- 6,000 a year, three for each robot arm.
- Job: closes a ring of screws at a seam between two links against dust and splashes, and holds a split plastic ring shut over them.
- Datum: port's face z = 0, on the seam's axis.
- Seat: the plastic ring's outside, 86.6 mm across at z = −10.4, growing to 86.9 at z = 0. The ring has a 2 mm split.
- Sides: the housing's shoulder at z = −10.5, and the ring's lip at z = 0, 87.8 mm across.
- Room outward: up to 92 mm across.
- It must come off by hand for service and go back on. Grease and oil may reach it.
- It carries no load but its own grip.

The band must grip by itself and still stretch off by hand, so it is a plain rubber ring, compression-moulded in NBR, which bears grease and oil.

It is moulded with an 85.4 mm bore. The seat of 86.6 to 86.9 mm stretches it by 1.2 to 1.5 mm, or 1.4 to 1.8%. That is over twice what the moulding's size strays, so even a large band grips, and the strain is small for rubber.

The width is 10.5 mm, which fills the space between shoulder and lip and keeps the band from wandering. The wall is 2 mm. Fitted, the band is just under 91 mm across, inside the room given. The section is a plain rectangle, so the band can go on either way round.

The part in CadQuery (millimetres):

```python
"""Large band, drawn in its place on the arm's foot: the port's face, the brief's z = 0, is at z = 95.9 here."""

import cadquery as cq

SHOULDER_HEIGHT = 151.9
RUNNING_GAP = 0.5
COLLAR = 1
NECK_STEP = 1.7
SLIDE_WALL, SLIDE_DRAFT = 0.85, 0.15
BAND_WALL, BAND_GRIP = 1.4, 0.6

d, end, neck = 88, 54.5, 10.5
neck_r = d / 2 - NECK_STEP
out = end + RUNNING_GAP + COLLAR
FOOT_HEIGHT = SHOULDER_HEIGHT - out
band_bore = 2 * (neck_r + SLIDE_WALL + SLIDE_DRAFT)


def make_band():
    """Drawn as moulded: the slide ring that it grips stretches it by 1.2 to 1.5 across, over twice what the moulding strays."""
    return (
        cq.Workplane("XY")
        .circle(band_bore / 2 + BAND_WALL)
        .circle(band_bore / 2 - BAND_GRIP)
        .extrude(-neck)
    )


result = make_band().translate((0, 0, FOOT_HEIGHT))
```
